Smoke under a laser cutting table is drawn off bay by bay. At three places a sheet support must also act as a wall between two bays.

- Ribs 4 mm thick stand at x = ±380 and ±992 from the table's middle, from z 740 to 910. Each has a slot 4 mm wide and open at the top, with its floor at z 834.
- Between the ribs, loose heat shields cover the frame below, with their tops at z 743. They must not be pressed on.
- Side tubes have inner faces at x = ±1016 and tops at z 930.
- The cut sheet rests at z 932 to 936, on small spots, with up to 600 N on this piece.
- Beam and slag hit it; it is replaced by hand.
- 180 a year, plus spares.

Support and wall can be one flat piece, laser cut from bare 3 mm S235, so the wall is renewed together with the worn teeth.

The upper part is a strip 2028 mm long and 100 mm high that sits on the slot floors. Its top edge has teeth 24 mm deep at 39 mm pitch, with tips 3 mm wide at z 934, to touch the sheet as little as possible.

Below the strip hang three aprons, 604, 752 and 604 mm wide. Gaps of 8 mm between them straddle the ribs with 2 mm on each face, so the piece still drops in from above. The aprons are 89 mm deep and stop at z 745, which is 2 mm over the heat shields. The weight therefore stays on the ribs, and between the ribs only narrow slits are left below the teeth for smoke to cross, about 50 cm² in all. Beyond the outer ribs no apron hangs, so the 22 mm to each side tube stays open under the strip, about 40 cm² for both ends. The notches between the teeth stay open under the sheet and add about 230 cm², so the wall holds back most of the smoke but does not seal.

CAD program (FreeCAD, mm):

```python
"""Baffle slat. Its aprons hang between the ribs, down to the heat shields.

z 0 here is the underside of the strip, which sits on the slot floors at z 834.
"""

import FreeCAD as App
import Part
from FreeCAD import Vector

THICK_SHEET = 3
CROSS_Z = (440, 740)
RIB_X = (-992, -380, 380, 992)
RIB_GAP = 4
SLAT_Z, SLAT_T, SLAT_L, TOOTH_PITCH, TOOTH_DEPTH = (834, 934), 3, 2028, 39, 24


def size(span):
    return abs(span[1] - span[0])


def row(length, pitch):
    count = round(length / pitch)
    return [pitch * (k - (count - 1) / 2) for k in range(count)]


def slat_section():
    height, half = size(SLAT_Z), SLAT_L / 2
    tips = [u + TOOTH_PITCH / 4 for u in row(SLAT_L, TOOTH_PITCH)][:-1]
    teeth = [point for u in tips for point in ((u - TOOTH_PITCH / 2, height - TOOTH_DEPTH), (u - 1.5, height), (u + 1.5, height))]
    points = [(half, 0), (-half, 0), (-half, height - TOOTH_DEPTH), *teeth, (tips[-1] + TOOTH_PITCH / 2, height - TOOTH_DEPTH), (half, height - TOOTH_DEPTH)]
    wire = Part.makePolygon([Vector(x, -SLAT_T / 2, z) for x, z in points + points[:1]])
    return Part.Face(wire)


drop = SLAT_Z[0] - CROSS_Z[1] - THICK_SHEET - 2
strip = slat_section().extrude(Vector(0, SLAT_T, 0))
aprons = []
for left, right in zip(RIB_X, RIB_X[1:]):
    corner = Vector(left + RIB_GAP, -SLAT_T / 2, -drop)
    aprons.append(Part.makeBox(right - left - 2 * RIB_GAP, SLAT_T, drop, corner))

result = strip.multiFuse(aprons).removeSplitter()
Part.show(result)
```
